- Lifts one corner of a 40 g drone and kills mosquitoes by hitting them. Turns clockwise, seen from above.
- Datum: the seat on top of the motor, 3.4 mm across, on its axis.
- Shaft: 1.0 mm across, plain, standing 7 mm above the seat. The motor's bell, 12.2 mm across, lies 1.5 mm below the seat.
- A plastic ring surrounds it: inner radius 21.2 mm at the narrowest, from the seat's height to 6 mm above. The blades must stay within that height. The ring can flex by about 1 mm in a knock.
- Thrust: 10 g at 20,000 rpm for most of the time, 30 g at 35,000 rpm in bursts. The motor gives 1.8 mN m at most.
- The speed controller allows 50,000 rpm.
- Changed by hand tools, without glue.
- 20,000 a year.

At 40 mm across, the blades clear the ring by at least 1.2 mm, which its flexing needs. Three blades, up to 7.2 mm wide in plan, share the thrust within the ring's height.

I injection mould it in PA6, which is tough enough for strikes. At 50,000 rpm the pull at the blade's root is about 6 MPa, so strength does not set the thickness. Filling the mould does: measured square to the blade, the section goes from 0.8 mm at the root to 0.7 mm at the tip and stays full far aft, ahead of a trailing edge 0.25 mm high.

The hub is 6.4 mm across and 4.7 mm high. Three pockets from below keep its walls near 0.8 mm, so it cools evenly.

The bore of 1.06 mm clears the shaft, and three ribs reach in to 0.9 mm and are crushed as it is pressed on. I expect a grip of about 8 mN m, to be tested, against the motor's 1.8.

The model, in CadQuery:

```python
"""Propeller CW."""

import math
import cadquery as cq

DRAFT = 1
HUB_D, HUB_H, HUB_EDGE = 6.4, 4.7, 0.3
PROP_D, BLADES = 40, 3
HUB_CORE, HUB_CORE_H, HUB_WEB = (2.8, 4.8), 3.7, 0.7
HUB_BORE, HUB_GRIP, HUB_RIB, HUB_LEAD_IN = 1.06, 0.9, 0.4, 0.3  # the shaft clears the bore and crushes three ribs in it, which hold about 8 mN m
BLADE = [(1.8, 0, 4.2, 3.2, 2.35, 1), (5, 0, 5.4, 3.4, 2.35, 0.95), (9, 0, 7, 3.4, 2.35, 0.9), (13, 0.3, 7.2, 2.8, 2.3, 0.85),
         (17, 0.9, 5.8, 1.8, 2.2, 0.8), (20.2, 1.7, 2.8, 0.7, 2.1, 0.7)]
FOIL = [(0.05, 0.7), (0.15, 0.92), (0.35, 1), (0.6, 0.97), (0.8, 0.85), (0.9, 0.65)]
BLADE_TAIL, BLADE_CAMBER = 0.25, 0.04  # the section stays full far aft, so that the mould fills this thin trailing edge


def even(rows, count):
    """Rows at even steps, on curves that pass through the given ones and never overshoot them."""
    steps = [math.dist(a, b) for a, b in zip(rows, rows[1:])]
    rates = [[(v - u) / h for u, v in zip(a, b)] for a, b, h in zip(rows, rows[1:], steps)]
    slopes = [rates[0], *([2 * p * q / (p + q) if p * q > 0 else 0 for p, q in zip(a, b)] for a, b in zip(rates, rates[1:])), rates[-1]]
    out = []
    for i in range(count):
        s, k = i * sum(steps) / (count - 1), 0
        while k < len(steps) - 1 and s > steps[k]:
            s, k = s - steps[k], k + 1
        t, h = s / steps[k], steps[k]
        out.append([(1 + 2 * t) * (1 - t) ** 2 * a + t * (1 - t) ** 2 * h * p + t * t * (3 - 2 * t) * b + t * t * (t - 1) * h * q
                    for a, b, p, q in zip(rows[k], rows[k + 1], slopes[k], slopes[k + 1])])
    return out


def camber(row, hand, share, lift=0.0):
    """The point of a blade's camber line at a share of its chord from the leading edge, lifted."""
    r, sweep, width, rise, height, _ = row
    t = 2 * share - 1
    return cq.Vector(r, hand * (sweep + t * width / 2), height - t * rise / 2 + BLADE_CAMBER * width * (1 - t * t) + lift)


def blade_section(row, hand):
    """An aerofoil: a round nose, and back and face that run out to a thin trailing edge."""
    top, under = ([camber(row, hand, share, side * full * row[-1] / 2) for share, full in FOIL] + [camber(row, hand, 1, side * BLADE_TAIL / 2)] for side in (1, -1))
    nose = cq.Edge.makeSpline([under[0], camber(row, hand, 0), top[0]], parameters=[0, 1, 2])
    back, face = (cq.Edge.makeSpline(points, parameters=[share for share, _ in FOIL] + [1]) for points in (top, under))
    return cq.Wire.assembleEdges([nose, back, cq.Edge.makeLine(top[-1], under[-1]), face])


def propeller(hand):
    """Three blades on a cored hub. hand 1 turns clockwise, seen from above."""
    blade = cq.Workplane(obj=cq.Solid.makeLoft([blade_section(row, hand) for row in even(BLADE, 9)]))
    blade = blade.intersect(cq.Workplane("XY").circle(PROP_D / 2).extrude(HUB_H))
    part = cq.Workplane("XY").circle(HUB_D / 2).extrude(HUB_H).faces(">Z").edges().fillet(HUB_EDGE)
    for i in range(BLADES):
        part = part.union(blade.rotate((0, 0, 0), (0, 0, 1), i * 360 / BLADES))
    return part.cut(hub_core())


def hub_core():
    """The shaft's bore with its crush ribs and lead-in, and three pockets that keep the hub's walls even"""
    inner, outer = (d / 2 for d in HUB_CORE)
    pockets = (
        cq.Sketch()
        .circle(outer)
        .circle(inner, mode="s")
        .parray(outer / 2, 0, 360, BLADES)
        .rect(outer + 1, HUB_WEB, mode="s")
    )
    bore = (
        cq.Sketch()
        .circle(HUB_BORE / 2)
        .parray((HUB_GRIP + HUB_RIB) / 2, 0, 360, BLADES)
        .circle(HUB_RIB / 2, mode="s")
    )
    lead_in = cq.Solid.makeCone(HUB_BORE / 2 + HUB_LEAD_IN, HUB_BORE / 2 - HUB_LEAD_IN, 2 * HUB_LEAD_IN)
    return (
        cq.Workplane("XY")
        .placeSketch(pockets)
        .extrude(HUB_CORE_H, taper=DRAFT)
        .union(cq.Workplane("XY").placeSketch(bore).extrude(HUB_H))
        .union(cq.Workplane(obj=lead_in))
    )


result = propeller(1)
```
